- Sits on each side of a skateboard wheel's bearings and passes the axle nut's clamping force to their inner rings. Eight per board: 400,000 a year.
- Datum: the axle's centre line.
- Axle 7.94 mm across, threaded at its ends.
- Bearing inner ring: 8 mm bore, 12.2 mm outside. Its seal and outer ring begin at 12.6 mm and turn with the wheel; nothing fixed may touch them.
- On the other side: either the truck arm's end face, 14 mm across, or a nut 12.7 mm across flats. Both overlap the turning seal, which lies only 0.3 mm below the inner ring's face.
- Wet, gritty surroundings.

Both the arm's end and the nut are wider than the inner ring, so without a washer only 0.3 mm would part them from the turning seal, and grit could bridge that. The washer widens the gap and touches only the ring that stands still.

Its outside is 12 mm, just inside the ring's 12.2, and the 8.2 mm hole slides over the thread. A thickness of 0.76 mm holds the neighbours off the seal while adding little to the axle's length. The web is 1.9 mm wide, well over the thickness, so a die can pierce and blank it in one stroke without tearing it.

At 400,000 a year that is the cheap way. The strip is DC01 steel, tumbled to take off burrs that would tilt the ring, then zinc plated.

CAD program (OpenSCAD, mm):

```openscad
// Axle washer.

$fn = 96;

SHIM_D = 12;
SHIM_BORE = 8.2;
SHIM_T = 0.76;

linear_extrude(height = SHIM_T)
    difference() {
        circle(d = SHIM_D);
        circle(d = SHIM_BORE);
    }
```
